Under the nose of a soldering robot's forearm, a greased spline nut turns in the open. It needs a guard against fingers and flux, and grease should stay off the boards below.

What is there, measured down from the forearm's flat underside:
- A fixed bearing flange, 64 mm across and 6 mm thick, with six M4 cap heads on a 56 mm circle reaching down to 10 mm.
- The turning nut, 38 mm across down to 8 mm, then 32 mm across to its end at 38 mm.
- Three M3 threads on an 81 mm circle.
- At the top of its stroke, a stop 40 mm across with a 36 mm soft washer rises from below. It must strike the nut's end and nothing else.

There is no load beyond a knock by hand. The material must be self-extinguishing. Make 3,000 a year.

The shape follows what it covers: a wide bowl round the flange and its screw heads, then a narrow neck round the nut. At 3,000 a year a simple two-part mould makes sense. PC-ABS V0 is self-extinguishing and tough enough for knocks.

The wall is 2 mm. The bowl is about 70 mm across inside, which clears the screw heads at 63 mm. The neck is about 40 mm inside and leaves 4 mm round the turning nut. Both walls taper downward, so the part leaves the mould without slides.

The bottom ends at 36 mm, 2 mm short of the nut, so the stop's washer meets the nut first. The opening there is 34 mm, just 1 mm of gap round the nut, too narrow for a finger. The remaining lip catches some grease.

A flat brim of 90 mm takes the three M3 screws.

CAD program (build123d, mm):

```python
"""Under cover."""

import math
from functools import cache
from build123d import *

CLEAR = {3: 3.4, 4: 4.5, 5: 5.5, 6: 6.6, 8: 9}


def ring(count, circle, start=0, centre=(0, 0)):
    """Evenly spaced spots on a pitch circle."""
    return [polar(circle / 2, start + k * 360 / count, centre) for k in range(count)]


def polar(radius, angle, centre=(0, 0)):
    return centre[0] + radius * math.cos(math.radians(angle)), centre[1] + radius * math.sin(math.radians(angle))


UNDER_COVER_D, UNDER_COVER_H, UNDER_COVER_WALL, UNDER_COVER_SCREWS = 90, 36, 2, ring(3, 81)
UP = (Align.CENTER, Align.CENTER, Align.MIN)
CUT = Mode.SUBTRACT


def rounded(corners):
    """A polygon through (x, y) or (x, y, radius)."""
    points, path = [Vector(*c[:2]) for c in corners], []
    for k, (corner, p) in enumerate(zip(corners, points)):
        a, b = (points[k - 1] - p).normalized(), (points[(k + 1) % len(points)] - p).normalized()
        radius, half = corner[2] if len(corner) > 2 else 0, math.radians(a.get_angle(b)) / 2
        path.append((p + a * radius / math.tan(half), p + (a + b).normalized() * radius * (1 / math.sin(half) - 1), p + b * radius / math.tan(half)) if radius else (p,))
    return closed(path)


def closed(path):
    """A face from corners (one point) and arcs (three points), joined by lines."""
    edges = []
    for here, after in zip(path, path[1:] + path[:1]):
        if len(here) == 3:
            edges.append(Edge.make_three_point_arc(*here))
        if (Vector(here[-1]) - Vector(after[0])).length > 1e-6:
            edges.append(Edge.make_line(here[-1], after[0]))
    face = Face(Wire(edges))
    return face if face.normal_at().Z > 0 else Face(Wire([e.reversed() for e in edges[::-1]]))


def turned(*profile, at=(0, 0), mode=Mode.ADD):
    """Revolves (radius, z) corners about an upright axis."""
    revolve(Pos(*at) * (Plane.XZ * rounded(profile)), Axis((*at, 0), (0, 0, 1)), mode=mode)


def pillars(spots, d, low, high, plane=Plane.XY, mode=Mode.ADD):
    with Locations(*[plane.location * Pos(x, y, min(low, high)) for x, y in spots]):
        Cylinder(d / 2, abs(high - low), align=UP, mode=mode)


def bosses(spots, d, root, tip, draft=1.2, plane=Plane.XY, mode=Mode.ADD):
    """Drafted bosses, d across at the tip."""
    with Locations(*[plane.location * Pos(x, y, root) * Rot(180 * (tip < root), 0, 0) for x, y in spots]):
        Cone(d / 2 + abs(tip - root) * math.tan(math.radians(draft)), d / 2, abs(tip - root), align=UP, mode=mode)


ORIGIN = [(0, 0)]


def under_cover_profile(wall):
    return [(36.5 - wall, -13 + wall / 2, 4 - wall), (22.5 - wall, -22 + wall / 2, 2 + wall), (22 - wall, wall - UNDER_COVER_H, 3 - wall), (0, wall - UNDER_COVER_H)]


@cache
def under_cover_outside():
    with BuildPart() as outside:
        turned((0, 0), (UNDER_COVER_D / 2, 0), (UNDER_COVER_D / 2, -UNDER_COVER_WALL), (37, -UNDER_COVER_WALL, 0.5), *under_cover_profile(0))
    return outside.part


@cache
def under_cover_room():
    with BuildPart() as room:
        turned((0, 0), (37.1 - UNDER_COVER_WALL, 0), *under_cover_profile(UNDER_COVER_WALL))
        bosses(ORIGIN, 34, 3 - UNDER_COVER_H, -UNDER_COVER_H, 3)
        pillars(UNDER_COVER_SCREWS, CLEAR[3], -UNDER_COVER_WALL, 0)
    return room.part


with BuildPart() as cover:
    add(under_cover_outside())
    add(under_cover_room(), mode=CUT)

result = cover.part
```
